Each of a pool robot's two thrusters has a motor that runs flooded. This shaft joins its magnet rotor to the propeller. Lengths run aft from the motor housing's mouth, in mm.

- Rotor: bore 4.95, from -24 to -4, bonded on.
- Two plain plastic bushes, bore 5, from -29.2 to -24.2 and from -3.8 to 1.2. Water is the only lubricant. The rotor's ends take the thrust.
- Propeller: hub from 7 to 24. Its D-shaped bore, 5.05 and 4.65 over the flat, drives from 12.5 to 19. An M2.5 x 8 screw holds it, head seated at 21.5.
- 0.012 N m at 1,000 rpm, 0.03 N m peak.
- A knock of 50 N across the propeller's middle must not bend it.
- Chlorinated water; 40,000 a year.

The knock decides the strength. It acts 14.3 mm outside the rear bush, so the shaft sees 50 x 14.3 / 11.6 mm³ = 62 MPa, well under the 200 MPa or so at which 316 yields. Torque hardly counts. 316 also stands normally dosed pool water.

The shaft is 48 mm long, from -29 to 19, and one plain diameter of 4.9 mm serves bushes, rotor and propeller. That gives 0.1 mm of play in the bushes for a film of water, and leaves 0.05 for the rotor's adhesive. With no shoulders, the bar can be sawn, faced and tapped on a lathe, then ground centreless for a smooth running surface.

A flat is milled over the last 10 mm, 4.45 over the flat, and drives the propeller. The same end is tapped M2.5, 7 mm deep, for its screw. Both ends have 0.3 mm chamfers, so they enter the bushes without scraping them.

The part in CadQuery (millimetres):

```python
"""Propeller shaft."""

import cadquery as cq

END_THREAD, END_SINK = (2.5, 7, 9.5), 2.7  # M2.5 in a shaft's end: diameter, depth of thread and of hole; its countersink
PROP_SHAFT, PROP_FLAT = (5, -29, 19), (4.5, 9)
PROP_PLAY, PROP_CHAMFER = 0.1, 0.3


def tapped_end(shaft, end):
    """The tapped and countersunk hole in a shaft that ends at this z."""
    thread, deep, hole = END_THREAD
    return (
        shaft.faces(">Z").workplane(origin=(0, 0, end))
        .hole(thread - 0.45, hole)
        .faces(">Z").workplane(origin=(0, 0, end))
        .cskHole(thread, END_SINK, 90, deep)
    )


(d, z0, z1), (flat, start) = PROP_SHAFT, PROP_FLAT
shaft = (
    cq.Workplane("XY", origin=(0, 0, z0))
    .circle((d - PROP_PLAY) / 2)
    .extrude(z1 - z0)
    .edges("%CIRCLE")
    .chamfer(PROP_CHAMFER)
)
shaft = shaft.cut(
    cq.Workplane("XY", origin=(0, flat - d / 2, start))
    .box(2 * d, 1.5 * d - flat, z1 - start, centered=(True, False, False))
)

result = tapped_end(shaft, z1)
```
